Each lower arm of a scissor lift turns on a short pin that stands out from the end of a crossbar, and one design must serve all four places. Distances are from the cart's centre plane. The crossbars have 25 mm bores down to 122, with an M8 set screw from above at 138; one bar ends at 158.6 and the other at 176.8. The arm, 15 mm thick with a 25 mm bush, starts 3.2 mm beyond the bar's end. On the shorter bar a 15 mm roller follows. In both cases the stack, with its 36 mm shims, ends at 198.2 and must be held there. A position switch faces the pin's end, at 205.2. The arm loads each pin with 13.5 kN across its axis while swinging about 30°. 240 a year.

Turned from bar and parted off, the pin is one plain diameter with a head, so it slides in from outside in a single move. It is 24.96 mm in diameter, which gives the bushes their running play, and reaches in to 125.

The head, 36 mm across and 5 mm thick, covers the outer shim, and leaves 2 mm to the switch. Inside, the set screw enters a groove 9 mm wide and 21 mm in diameter, which holds the pin without a second fastener.

That groove is also the weakest section. On the shorter bar, with the seat's pressure taken as varying linearly, about 136 N m acts there: 150 MPa. 42CrMo4 leaves ample reserve for an overloaded table. The bush sees 13.5 kN on 25 x 15 mm, or 36 MPa.

CAD program (CadQuery, mm):

```python
"""Trunnion."""

import cadquery as cq

PIN_D = 25
RUNNING = 0.04
ARM_T = 15
OUTER_Y = 180
SHIM_T = 3
PLAY = 0.2
GAP = SHIM_T + PLAY
SHAFT_Y = OUTER_Y + ARM_T + GAP
TRUNNION_Y = 125
LOCK_Y = 138
TRUNNION = [(PIN_D - RUNNING, TRUNNION_Y, SHAFT_Y), (36, SHAFT_Y, SHAFT_Y + 5)]
TRUNNION_GROOVE = (21, LOCK_Y - 4.5, 9)
LEAD_IN = 0.5


def step(d, start, end):
    """A turned step of diameter d between two heights."""
    return cq.Workplane("XY", origin=(0, 0, start)).circle(d / 2).extrude(end - start)


def groove(d, start, width, mouth):
    """A ring that cuts a groove whose floor has diameter d, open to diameter mouth."""
    return cq.Workplane("XY", origin=(0, 0, start)).circle(mouth / 2).circle(d / 2).extrude(width)


shaft, head = TRUNNION
pin = (
    step(*shaft)
    .faces("<Z").edges().chamfer(LEAD_IN)
    .union(step(*head).edges("%CIRCLE").chamfer(LEAD_IN))
    .cut(groove(*TRUNNION_GROOVE, 27))
)

result = pin
```
